A magnet rotor turning at 4,000 rpm needs metal at both ends that can be cut away to balance it, and that also closes the ends of the magnets and carries the ends of a thin sleeve with a 37.4 mm bore. The part sits on a 17.03 mm shaft seat against the end of a steel hexagon core 30 mm across flats and 60 mm long, whose one keyway runs right through, 5 mm wide and out to 10.8 mm from the axis, but holds a key only 25 mm long, at the front also against a 20 mm shaft collar, and next to magnets that reach 37.2 mm in diameter. It must not draw flux from the magnets or come loose when the rotor runs some 80 °C warmer than at assembly; 4,000 a year.

Steel against the magnets' ends would lead flux from one pole to the next, so the ring is aluminium. 6061 also mills cleanly at the balancing machine.

The outside is 37.2 mm, level with the magnets, which leaves 0.1 mm all round for the adhesive under the sleeve. The 17 mm bore presses on with 0.03 mm of interference. With 80 °C of warming, aluminium outgrows the steel shaft by 11e-6 × 17 × 80 = 0.015 mm, so half the grip is left, and the bond to the sleeve backs it up.

At 4 mm thick there is room for shallow balancing cuts, made with an end mill, because the point of a 4 mm drill would reach 1.2 mm further and break through. A flat-bottomed hole 4 mm across and 3 mm deep, 15 mm from the axis, removes 0.1 g and corrects 1.5 g mm. Such holes are not enough alone. The core's keyway lacks 5.7 g at 9.6 mm from the axis and the key gives back 2.0 g at 9.4 mm, which leaves 36 g mm, or 18 g mm for each ring; a half circle of holes corrects only about 10 g mm. So each ring first gets a milled arc opposite the keyway, 6 mm wide and 3 mm deep, with the cutter's centre moving through 105° at 14.5 mm from the axis. That corrects about 18 g mm, and holes trim the rest. The ring is turned from bar and parted off. Chamfers of 0.5 mm at both ends of the bore let it start on the shaft either way round.

The model, in CadQuery:

```python
"""Balance ring."""

import cadquery as cq

LEAD_IN = 0.5
CORE_BORE = 17
GLUE = 0.1
SLEEVE_D, SLEEVE_T, RING_T = 38, 0.3, 4
MAGNET_D = SLEEVE_D - 2 * SLEEVE_T - 2 * GLUE

ring = (
    cq.Workplane("XY")
    .circle(MAGNET_D / 2)
    .circle(CORE_BORE / 2)
    .extrude(RING_T)
    .edges(cq.selectors.RadiusNthSelector(0))
    .chamfer(LEAD_IN)
)

result = ring
```
